Design the housing round the motor on top of a torch lift. It stands over an aluminium head plate of 93 wide, 113 deep and 23 high; datum is the underside of that plate, at its rear face. The plate has M4 threads in both sides at a height of 11.5, placed 30 and 90 forward. The motor's top is at 201.5, and its 9 mm cable leaves upward.

A lid closes the top and becomes one piece with your part. The lid carries an arm for the torch hoses, which pull with up to 50 N in any direction, 92 above your part's upper end and 205 forward of the datum. A second lift works alongside, 210 away between middles. Sparks and dust must stay out, and the motor has to be reachable without unhooking its cable. 60 a year.

A standard rectangular tube does this without a fold or a seam: aluminium 6063, 100 x 120 x 3, sawn to length. It measures 94 x 114 inside and slips over the head plate with 0.5 all round, so the plate locates it.

I make it 227 long. That leaves 25 between the motor and the lid, where the cable runs straight up to its seal. The tube lifts straight up along the cable, as far as its slack allows, once the screws are out, the hoses are untied from the arm and the cable's seal in the lid is loosened.

Four 4.5 holes, two in each side wall, match the threads. The hose pull acts 307 above them and 145 in front of their middle, at worst on a lever of 340: 50 x 0.34 = 17 N m. Over the 60 between the screws that is 283 N a pair, or 142 N a screw, and 12 MPa on the 3 mm wall. Beside the second lift, 110 stays free.

The model, in CadQuery:

```python
"""Motor hood. z = 0 is the underside of the head plate, whose rear face is y = 56.5; forward is -y."""

import cadquery as cq

CLEAR = {3: 3.4, 4: 4.5, 5: 5.5, 6: 6.6, 8: 9, 10: 11, 12: 13.5, 16: 18}
HEAD = (93, 113, 23)
HOOD = (100, 120, 3)
HOOD_H = 227
HOOD_SCREW_Y = (-30, -90)


def box_tube(section, length):
    """Rectangular hollow section, outside corners twice the wall."""
    w, h, wall = section
    outside = cq.Workplane("XY").rect(w, h).extrude(length).edges("|Z").fillet(2 * wall)
    inside = cq.Workplane("XY").rect(w - 2 * wall, h - 2 * wall).extrude(length).edges("|Z").fillet(wall)
    return outside.cut(inside)


screw_holes = (
    cq.Workplane("YZ", origin=(-HOOD[0] / 2, 0, 0))
    .pushPoints([(y + HEAD[1] / 2, HEAD[2] / 2) for y in HOOD_SCREW_Y])
    .circle(CLEAR[4] / 2)
    .extrude(HOOD[0])
)

hood = box_tube(HOOD, HOOD_H).cut(screw_holes)

result = hood
```
